Each arm of a six-rotor drone is a 30 mm tube held between two flat plates 38 mm apart, midway between them. A pair of identical clamp halves grips it, one against each plate. Design the half. Datum: the tube's inner end on its axis, x outward.

1. Four M4 bolts run through both plates and both halves at x = 4 and 35, y = ±19.5 mm.
2. From each plate, an M4 screw at x = -2 must stop the tube's end, and another enters at x = 10; the upper one of these must reach the tube to key it. All need a thread in the clamp.
3. The rotor lifts with up to 100 N at x = 610 mm.
4. The tube's wall is thin and must not be dented.
5. It has to resist rain and spray.
6. Quantity: 12,000 a year.

At 12,000 a year, with every feature but the holes running along the tube, an extrusion suits: 6061 in a hollow section, sawn to 49 mm, then drilled and tapped in a jig and anodised.

The section is a box 47 mm wide with 1.6 mm walls and a half-round cradle for the tube. Its flat top bears on the plate. Each half stops 0.2 mm short of the tube's middle, so the bolts squeeze the tube before the halves meet.

The cradle supports the tube over its first 42 mm. About the middle of that grip the rotor gives 100 N x 589 mm = 59 N m. Bolt pairs 31 mm apart share it at about 0.95 kN per bolt. Each bolt passes between two upright walls, which keep the box from crushing.

Over the tube a solid rib 12 mm wide gives the stop and key screws 4 mm of thread. The clamp runs 7 mm past the tube's end to hold the stop screw.

The model, in CadQuery:

```python
"""Root clamp."""

import cadquery as cq

TUBE_D = 30
CLEAR = {3: 3.4, 4: 4.5, 5: 5.5}
PLATE_GAP = 38
CLAMP_L, CLAMP_W, CLAMP_WALL, SPLIT = 42, 47, 1.6, 0.2  # root clamps
CLAMP_TAIL, CLAMP_STOP, CLAMP_KEY = 7, -2, 10  # from the tube's end: the clamp runs on, one screw stops the tube and one keys it
CLAMP_BOLT_Y = 19.5
CLAMP_BOLTS = [(x, s * CLAMP_BOLT_Y) for x in (4, CLAMP_L - 7) for s in (-1, 1)]


def clamp_extrusion():
    """Hollow extrusion: the tube's cradle inside a box, whose top bears on the plate. Each bolt runs between two walls."""
    high = PLATE_GAP / 2 - SPLIT
    length = CLAMP_TAIL + CLAMP_L
    rib_y = (4 * CLAMP_BOLT_Y - CLAMP_W + CLAMP_WALL) / 2
    end = cq.Workplane("YZ", origin=(-CLAMP_TAIL, 0, 0))
    voids = (
        end.moveTo(0, SPLIT + high / 2)
        .rect(CLAMP_W - 2 * CLAMP_WALL, high - 2 * CLAMP_WALL)
        .extrude(length)
        .cut(end.circle(TUBE_D / 2 + CLAMP_WALL).extrude(length))
        .cut(end.rect(12, PLATE_GAP).extrude(length))
        .cut(end.pushPoints([(-rib_y, 0), (rib_y, 0)]).rect(CLAMP_WALL, PLATE_GAP).extrude(length))
        .edges("|X")
        .fillet(0.8)
    )
    return (
        end.moveTo(0, SPLIT + high / 2)
        .rect(CLAMP_W, high)
        .extrude(length)
        .edges("|X")
        .fillet(1)
        .cut(end.circle(TUBE_D / 2).extrude(length))
        .cut(voids)
    )


top = cq.Workplane("XY", origin=(0, 0, PLATE_GAP / 2))

clamp = (
    clamp_extrusion()
    .copyWorkplane(top)
    .pushPoints(CLAMP_BOLTS)
    .hole(CLEAR[4])
    .copyWorkplane(top)
    .pushPoints([(x, 0) for x in (CLAMP_STOP, CLAMP_KEY)])
    .hole(4, (PLATE_GAP - TUBE_D) / 2 + 1.5)  # tapped M4, open to the tube
)

result = clamp
```
